- Seals a plastic deck round the foot of a mast, and presses the deck down onto the frame.
- Above: the mast's round flange, 140 mm across, standing on six metal sleeves of 12 mm on a 126 mm circle. The first sleeve is 30° from straight ahead, the rest every 60°.
- Below: the flat deck, with an 80 mm cable hole on the same axis and a 12.4 mm hole round each sleeve. The sleeves pass through it and stand on the frame.
- Gap between them: 2.5 mm with the deck's nominal 3.5 mm wall. A thinner wall widens it by as much. The formed wall comes out 1.7 to 4 mm thick, so the gap is 4.3 to 2 mm.
- A collar with a 143 mm recess drops over the flange.
- Rain, frost, washing; 30 a year.

The sleeves carry the mast, so this ring has only to fill a gap that varies with the formed deck. Soft closed-cell EPDM foam does that without soaking up water.

It is 6 mm thick when free and 2.5 mm in place, a squeeze of 58%. At a wall of 1.7 mm the squeeze is 28%, and at 4 mm it is 67%. Foam of 4 mm is too thin for the thinnest decks: at a wall of 2 mm it only touches, with no squeeze left to seal, and at 1.7 mm it hangs 0.3 mm clear. The wall still needs checking there, against the limits of 1.7 and 4 mm.

The outside is 142 mm, just inside the collar's recess and 1 mm past the flange all round. The bore is 96 mm, which keeps the foam off the cable hole and leaves a 9 mm band inside the sleeves. Outside them it is weak: the flange presses only 0.8 mm of foam beyond the deck's sleeve holes, too little to trust when the robot is washed. So each sleeve is bedded in butyl where it passes through the deck, with its ends kept clean. The six holes are 12 mm, snug on the sleeves, so they also place the ring. A laser cuts it from sheet, without a die.

The part in FreeCAD (millimetres):

```python
"""Mast gasket. Holds the deck down and seals it round the mast, at any deck wall from 1.7 to 4."""

import math
import FreeCAD as App
import Part
from FreeCAD import Vector

MAST_PCD = 126
MAST_SLEEVE, MAST_GASKET = (12, 6.4, 6), (142, 96, 6)  # the flange stands on sleeves, clear of the deck; the foam between them is pressed to 2.5


def radial(angle, radius, z):
    """A place round the mast; angle 0 is straight ahead."""
    return Vector(-radius * math.cos(math.radians(angle)), -radius * math.sin(math.radians(angle)), z)


def ring_points(radius, angles):
    return [radial(angle, radius, 0) for angle in angles]


MAST_SCREWS = ring_points(MAST_PCD / 2, range(30, 360, 60))

gasket = Part.makeCylinder(MAST_GASKET[0] / 2, MAST_GASKET[2])
gasket = gasket.cut(Part.makeCylinder(MAST_GASKET[1] / 2, MAST_GASKET[2]))
for point in MAST_SCREWS:
    gasket = gasket.cut(Part.makeCylinder(MAST_SLEEVE[0] / 2, MAST_GASKET[2], point))  # the sleeves are bedded in butyl where they pass through the deck

result = gasket
Part.show(result)
```
